The end of a prosthetic thumb needs a grippy, soft surface that a wearer can press on keys, cups and paper. It goes over a hard nylon core that stands about 18 mm out of a shoulder. The core is about 16 x 11 mm at its root and ends in a dome; the shoulder's outline is about 21 x 16 mm and the surface should run on flush from it. The fingertips press on the thumb's palm side with 34 N. Things may touch the tip from any side, and it meets skin grease and household liquids. Volume is 200 a year.

Objects can touch the tip anywhere, so I make it a closed cap and not a strip on one face. The wall is 2.4 mm, which fills the step between core and shoulder and leaves the outside flush. Inside there is 0.03 mm to the core for adhesive, and the dome keeps the cap from having a corner that could peel.

Nitrile rubber grips well and stands grease. The cap is 20.5 mm long, with four grooves across the palm side, 3 mm apart, 0.8 mm wide and 0.35 mm deep. They give edges to hold a smooth object and still leave about 2 mm of rubber beneath.

It is pressed between two mould halves over a core. The cap has no undercut that the rubber can't stretch over, so it strips off the core by hand.

The part in build123d (millimetres):

```python
"""Thumb pad.

x runs toward the tip from the axis of the thumb's end joint; the shoulder lies at x = 10.5. The palm side faces -z.
"""

import math
from bisect import bisect
from collections import namedtuple
from itertools import accumulate
from build123d import *

Row = namedtuple("Row", "x y0 y1 z0 z1 mid top bottom cup", defaults=(0, 2, 2, 0))  # top, bottom: 2 is round, 5 nearly square
TREAD_W = 0.8
TREAD_DEPTH = 0.35
TIP_L, TIP_DOME, CAP_X, CAP_WALL = 31, 12, 10.5, 2.4  # a rubber cap covers the whole tip
CAP_TREADS, CAP_TREAD_Z = (14, 17, 20, 23), -6.5
THUMB_TIP = [
    Row(3, -9, 9, -9, 4.8, -2, 2.8, 2.6),
    Row(11, -10.5, 10.5, -11.5, 4.4, -3, 2.5, 2.3),
    Row(TIP_L, -10.4, 10.4, -11.8, 3.6, -3.8, 2.3, 2.1),
]
HIGH = (Align.CENTER, Align.CENTER, Align.MAX)


def polar(radius, angle, centre=(0, 0)):
    return (centre[0] + radius * math.cos(math.radians(angle)), centre[1] + radius * math.sin(math.radians(angle)))


def rim_point(row, angle):
    across, up = polar(1, angle)
    power, high = (row.top, row.z1 - row.mid) if up >= 0 else (row.bottom, row.z0 - row.mid)
    across, rise = math.copysign(abs(across) ** (2 / power), across), round(abs(up), 9) ** (2 / power)
    hollow = row.cup * (1 - across**2) ** 2 * (up < 0)
    return Vector(row.x, (row.y0 + row.y1 + (row.y1 - row.y0) * across) / 2, row.mid + high * rise + hollow)


def rim(row):
    """The outline of a row, as an upper and a lower spline."""
    edges = []
    for start, way in ((0, 1), (180, -1)):
        fine = [rim_point(row, start + k) for k in range(181)]
        run = [0, *accumulate((b - a).length for a, b in zip(fine, fine[1:]))]
        spots = [(bisect(run, s := run[-1] * k / 12) - 1, s) for k in range(1, 12)]
        points = [fine[0], *(fine[i] + (fine[i + 1] - fine[i]) * ((s - run[i]) / (run[i + 1] - run[i])) for i, s in spots), fine[-1]]
        ends = [Vector(0, 0, sign * run[-1] / 12) for sign in (way, -way)]
        edges.append(Edge.make_spline(points, ends, parameters=list(range(13)), scale=False))
    return Wire(edges)


def smooth(table, steps, count):
    """Lines at even steps on curves that pass through the table's lines and never overshoot them."""
    rates = [[(v - u) / h for u, v in zip(a, b)] for a, b, h in zip(table, table[1:], steps)]
    slopes = [rates[0], *([2 * p * q / (p + q) if p * q > 0 else 0 for p, q in zip(a, b)] for a, b in zip(rates, rates[1:])), rates[-1]]
    lines = []
    for i in range(count):
        s, k = i * sum(steps) / (count - 1), 0
        while k < len(steps) - 1 and s > steps[k]:
            s, k = s - steps[k], k + 1
        t, h = s / steps[k], steps[k]
        weights = ((1 + 2 * t) * (1 - t) ** 2, t * t * (3 - 2 * t), t * (1 - t) ** 2 * h, t * t * (t - 1) * h)
        lines.append([sum(w * v for w, v in zip(weights, column)) for column in zip(table[k], table[k + 1], slopes[k], slopes[k + 1])])
    return lines


def inset(rows, wall):
    """The rows of the room inside a wall."""
    out = []
    for k, row in enumerate(rows):
        a, b = rows[max(k - 1, 0)], rows[min(k + 1, len(rows) - 1)]
        sides = [row[i] + wall * math.hypot(1, (b[i] - a[i]) / (b.x - a.x)) * (1 if i % 2 else -1) for i in range(1, 5)]
        out.append(Row(row.x, *sides, *row[5:]))
    return out


def dome(row, tip, depth):
    """Rows that grow from the tip of a dome to the given one."""
    y, out = (row.y0 + row.y1) / 2, []
    for f in (0.12, 0.2, 0.3, 0.4, 0.5, 0.6, 0.7, 0.8, 0.87, 0.93, 0.97, 0.99, 1):
        sides = [centre + (side - centre) * f for side, centre in zip(row[1:5], (y, y, row.mid, row.mid))]
        out.append(Row(tip + depth * (1 - math.sqrt(1 - f * f)), *sides, *row[5:]))
    return out


def laid(rows, wall=0, start=0, end=0, count=22):
    """Even rows of a body, or with wall of the room in it; start and end are the depths of domes that close it."""
    first, *rest, last = inset(rows, wall)
    rows = dome(first, first.x + wall, start - wall) if start else [first._replace(x=first.x - 0.1 * bool(wall))]
    rows += rest + (dome(last, last.x - wall, wall - end)[::-1] if end else [last._replace(x=last.x + 0.1 * bool(wall))])
    steps = [math.hypot(b.x - a.x, max(abs(v - u) for u, v in zip(a[1:5], b[1:5]))) for a, b in zip(rows, rows[1:])]
    return [Row(*line) for line in smooth(rows, steps, count)]


def skin(rows, wall=0, start=0, end=0, count=22):
    return Solid.make_loft([rim(row) for row in laid(rows, wall, start, end, count)])


def treads(places, below, core):
    """Grooves across a pad; core is the solid that they leave standing, here the pad's outside less the grooves' depth."""
    with BuildPart() as grooves:
        with Locations(*[(x, 0, below) for x in places]):
            Box(TREAD_W, 30, 12, align=HIGH)
        add(core, mode=Mode.SUBTRACT)
    return grooves.part


def cap_outside():
    with BuildPart() as cap:
        add(skin(THUMB_TIP, end=TIP_DOME))
        split(bisect_by=Plane.YZ.offset(CAP_X), keep=Keep.TOP)
        add(treads(CAP_TREADS, CAP_TREAD_Z, skin(THUMB_TIP, TREAD_DEPTH, end=TIP_DOME)), mode=Mode.SUBTRACT)
    return cap.part


with BuildPart() as pad:
    add(cap_outside())
    add(skin(THUMB_TIP, CAP_WALL, end=TIP_DOME), mode=Mode.SUBTRACT)

result = pad.part
```
